Between a 370 W motor and a vacuum pump, this piece passes 2.5 Nm at 1,400 rpm, and about twice that at starting, while keeping the motor from pushing the pump's shaft endwise. Measured from the motor hub's face, that hub's three jaws reach out to 9.5 mm; the pump hub's face lies at 10.7 mm and its three jaws reach back to 1.2 mm. Together the jaws leave six radial gaps, each 7 mm wide, between diameters of 24 and 48 mm. The 14 mm motor shaft sticks out 3.6 mm past its hub's face. Oily air at 5 to 40 °C surrounds it. Yearly need: 3,000.

Six arms fill the six gaps, but in one direction of turning only three of them carry. At a mean radius of 17.8 mm, 2.5 Nm is 140 N, or 47 N an arm. The flanks bear over 11.7 x 7.9 mm, so the rubber sees 0.5 MPa, and 1 MPa at starting. Nitrile bears that and stands the oil.

The arms are 7 mm wide, without play, so the drive does not rattle. The piece is 9.5 mm thick in a 10.7 mm space, which leaves 0.6 mm at each face, and no end thrust passes through it. The outside is 47.4 mm, just within the hubs.

A 16 mm hole clears the motor shaft's end by 1 mm all round. Chamfers of 0.8 mm lead the jaws in. The flat star is compression moulded, with a parting line at mid-thickness.

The model, in CadQuery:

```python
"""Spider. z = 0 is its face toward the motor, 0.6 mm from the motor hub's face."""

import cadquery as cq

HUB_D = 48
JAW_IN = 24
ARM_W = 7
SPIDER_T = 9.5
DRIVE_D = 14

centre = JAW_IN - 0.6
outside = HUB_D - 0.6

spider = cq.Workplane("XY").circle(centre / 2).extrude(SPIDER_T)
for angle in (30, 90, 150):
    arm = (
        cq.Workplane("XY")
        .rect(2 * outside, ARM_W)
        .extrude(SPIDER_T)
        .rotate((0, 0, 0), (0, 0, 1), angle)
    )
    spider = spider.union(arm)

spider = spider.intersect(cq.Workplane("XY").circle(outside / 2).extrude(SPIDER_T))
spider = spider.faces("|Z").edges().chamfer(0.8)

bore = cq.Workplane("XY").circle(DRIVE_D / 2 + 1).extrude(SPIDER_T)
result = spider.cut(bore)
```
